- Body of an in-line swivel that takes the twist out of a floating pool cable; it keeps a slip ring dry.
- Datum: the common axis, and the face of the slip ring's flange that needs support, 0; the turning spindle is on the positive side.
- Slip ring: flange 32 × 3 mm, body 22 mm across up to +39.
- End cap: presses the flange from behind. M35 × 1.5 thread from −39 to −30, O-ring 32 × 2 in a 32 mm groove from −42 to −39, shoulder at −43.
- Spindle: acetal, flange 29 mm across from +45.8 to +48.8, then a 15 mm shaft. A ring turning with it begins at +67.2.
- Shaft seal: 15 × 26 × 7.
- Pull on the cable: 100 N. Water pressure 0.025 MPa.
- 30,000 a year.

Everything inside is round and goes in from the cap's end, so the housing is one tube with steps that shrink toward the spindle. It moulds in two plates, and the core draws out through the mouth.

A ledge at 0 supports the slip ring's flange. At +49 a step from about 29.5 to 26 mm stops the spindle's flange. A 100 N pull puts about 0.8 MPa on that ring of contact, and the slip ring sees none of it. The 26 mm seal seat follows, then a 15.3 mm neck that guides the shaft.

At the mouth a plain 35.2 mm bore squeezes the cap's O-ring by 20 %. The thread behind it is tapped after moulding, so the core pulls straight out. The wall there is 2 mm.

Acetal is chosen because the spindle turns against it without grease, wet in the neck and dry at the step. The spindle is acetal too, and acetal wears faster on itself than on steel, but here it turns slowly and only as the cable twists. The end narrows in three cones toward the ring.

The part in CadQuery (millimetres):

```python
"""Swivel housing. z runs toward the spindle; the brief's datum, 0, lies at z = 55."""

import cadquery as cq

THREAD_PITCH = 1.5  # of the cap's thread
SWIVEL_D = 38
SWIVEL_BODY = 122

SPINDLE_D, SPINDLE_SEAL, SWIVEL_BORE, SWIVEL_STEP, SLIP_RING_Z = 15, 26, 33.2, 104, 52
CAP_HEIGHT = 12
CAP_THREAD_D = 35
HOUSING_MOUTH, HOUSING_THREAD_Z, HOUSING_THREAD = CAP_HEIGHT + 0.3, 17, 11
tapped = True

r, bore, ledge, seat = SWIVEL_D / 2, SWIVEL_BORE / 2, SLIP_RING_Z + 3, CAP_THREAD_D / 2 + 0.1
housing = (
    cq.Workplane("XZ")
    .polyline([
        (seat + 0.4, HOUSING_MOUTH),
        (r + 0.6, HOUSING_MOUTH),
        (r - 0.8, SWIVEL_STEP + 1),
        (SPINDLE_SEAL / 2 + 2.8, SWIVEL_STEP + 9),
        (SPINDLE_D / 2 + 4.5, SWIVEL_BODY - 3),
        (SPINDLE_D / 2 + 3.5, SWIVEL_BODY),
        (SPINDLE_D / 2 + 0.15, SWIVEL_BODY),
        (SPINDLE_D / 2 + 0.15, SWIVEL_BODY - 5),
        (SPINDLE_SEAL / 2 - 1.5, SWIVEL_STEP + 7.3),
        (SPINDLE_SEAL / 2, SWIVEL_STEP + 7.3),
        (SPINDLE_SEAL / 2, SWIVEL_STEP),
        (bore - 1.85, SWIVEL_STEP),
        (bore - 1.4, ledge),
        (bore - 0.45, ledge),
        (bore - 0.05, HOUSING_THREAD_Z),
        (seat, HOUSING_THREAD_Z),
        (seat, HOUSING_MOUTH + 0.7),
    ])
    .close()
    .revolve(360, (0, 0, 0), (0, 1, 0))
)
if tapped:
    thread = cq.Workplane("XY", origin=(0, 0, HOUSING_THREAD_Z))
    housing = (
        housing
        .cut(thread.circle(CAP_THREAD_D / 2).extrude(HOUSING_THREAD))
        .cut(thread.circle((CAP_THREAD_D - THREAD_PITCH) / 2).extrude(HOUSING_THREAD + 3))
    )

result = housing
```
